Please design the diagonal between the front and rear legs on each side of a drone's landing gear. It stops the legs from raking over when the aircraft touches down still moving forward or back.

- Measure from the lower pin. The upper pin is 560 mm along the skid and 445 up, in the plane of the two legs.
- Both pins are M5 bolts, square to that plane. Each passes through a pair of ears that stand 16.8 apart.
- Behind each pin, the surface of the leg is 15 mm away.

With 212 kg at take-off and 0.3 of the weight along the ground, each side takes 312 N level at the skid. The legs are 1,042 mm long and count as free to hinge at both ends. With its pins part way up them, your part sees up to 840 N, either way. The part lives in mud and spray. Quantity is 400 a year.

The diagonal is pinned at both ends, so it sees only push and pull. Push decides, since a long thin member buckles first.

A 16 x 1.5 tube of 6061-T6 has a second moment of 1,815 mm⁴. Over the 715.3 mm between pins it buckles at π² x 69,000 x 1,815 / 715.3² = 2.4 kN, 2.9 times the load. That margin allows for a tube dented in handling. At the holes, 840 N over 52 mm² is 16 MPa.

The 16 mm diameter drops between the ears with 0.8 mm of play in all, so the bolt can draw them in without bending them far.

I saw the tube square to 731.3 mm, 8 mm past each pin. Its corner then stays about 4 mm off the leg. Two parallel 5.5 mm cross holes and an anodised finish complete it, with no flattened or welded ends.

The part in CadQuery (millimetres):

```python
"""Brace. It lies along y, with the origin midway between its two pins, which run along x."""

from math import hypot
import cadquery as cq

CLEAR = {3: 3.4, 4: 4.5, 5: 5.5, 6: 6.6, 8: 9}  # clearance holes
HOOP_Y = 310
TIE_WALL = 1.5
BRACE_D, BRACE_B, BRACE_END = 16, (150, 595), 8  # a diagonal between the legs of each side
COLLAR_BOLT_Y = 30
BRACE_RUN, BRACE_RISE = 2 * (HOOP_Y - COLLAR_BOLT_Y), BRACE_B[1] - BRACE_B[0]
BRACE_PITCH = round(hypot(BRACE_RUN, BRACE_RISE), 1)


def make_brace():
    pins = (
        cq.Workplane("YZ")
        .pushPoints([(-BRACE_PITCH / 2, 0), (BRACE_PITCH / 2, 0)])
        .circle(CLEAR[5] / 2)
        .extrude(BRACE_D, both=True)
    )
    return (
        cq.Workplane("XZ")
        .circle(BRACE_D / 2)
        .circle(BRACE_D / 2 - TIE_WALL)
        .extrude(BRACE_PITCH / 2 + BRACE_END, both=True)
        .cut(pins)
    )


result = make_brace()
```
